A rod draws a piston against the springs of a robot's balancer.

- Datum: the piston's spring face, z = 0. The piston's hub receives the rod in a Ø50 bore, with a shoulder at z = 14; an M20 screw comes through from behind.
- At the far end, an eye with an M24 × 2 thread, 36 mm deep, seats at z = 560.
- Between them the rod slides in bronze bushes of 50.1 mm bore, 80 mm long in all, and through a 50 mm wiper.
- Pull: 12 to 32 kN, changing with every swing of the arm; stroke 250 mm.
- Dust and spatter reach the part that comes out.
- 400 needed a year.

The rod only ever pulls, so buckling is no concern; fatigue at the threads and wear in the bushes are. I turn it from ground 42CrMo4 bar, bought hard-chromed, since the exposed length passes a wiper and bushes all its life. Bare steel won't do there: it rusts, spatter sticks to it, and a pitted rod wears out wiper and bushes. The chrome is 20 µm thick, and Ø50 f7 is measured over it: 49.950 to 49.975 mm, which leaves 0.125 to 0.15 mm of play in the bushes.

The Ø50 body runs from z = 14 to 560 and ends in a broad shoulder, against which the eye is tightened. The M24 × 2 stud is 32 mm long. Its first 6 mm are relieved to Ø20, so that the thread has no run-out at the shoulder. That is the thinnest section: 32,000 / 314 = 102 MPa. Both corners at the bottom of this relief have a 1 mm radius: if they were square, a crack would start there under a pull that swings by 20 kN.

The piston end has an M20 thread 40 mm deep. At full pull its screw carries 32,000 / 245 = 131 MPa. A 2 mm chamfer leads the rod into its seats.

The part in CadQuery (millimetres):

```python
"""Pull rod."""

import math
import cadquery as cq

PITCH = 2.5
TAP_DRILL = 17.5

ROD = 50  # f7, measured over 0.02 mm of hard chrome
ROD_START = 14
ROD_LONG = 560
ROD_STUD = 32
STUD = 24
LEAD = 2
ROD_RELIEF = (20, 6, 1)  # diameter, length, and radius of its corners against fatigue
ROD_HOLE = (20, 40)  # thread diameter and depth

d, long, r = ROD_RELIEF
rod = (
    cq.Workplane("XY", origin=(0, 0, ROD_START))
    .circle(ROD / 2)
    .extrude(ROD_LONG - ROD_START)
    .edges("%CIRCLE")
    .chamfer(LEAD)
    .faces(">Z")
    .workplane()
    .circle(d / 2)
    .extrude(long)
    .faces(">Z")
    .workplane()
    .circle(STUD / 2)
    .extrude(ROD_STUD - long)
    .edges(cq.selectors.RadiusNthSelector(0))
    .fillet(r)
    .faces(">Z")
    .edges()
    .chamfer(LEAD)
)

# Tapped hole in the lower end, with the drill's 140 degree point
thread, depth = ROD_HOLE
thread_end = ROD_START + depth
drill_end = thread_end + 3 * PITCH
point = TAP_DRILL / 2 / math.tan(math.radians(70))
hole = (
    cq.Workplane("XZ")
    .polyline([
        (0, ROD_START),
        (thread / 2, ROD_START),
        (thread / 2, thread_end),
        (TAP_DRILL / 2, thread_end),
        (TAP_DRILL / 2, drill_end),
        (0, drill_end + point),
    ])
    .close()
    .revolve(360, (0, 0), (0, 1))
)

result = rod.cut(hole)
```
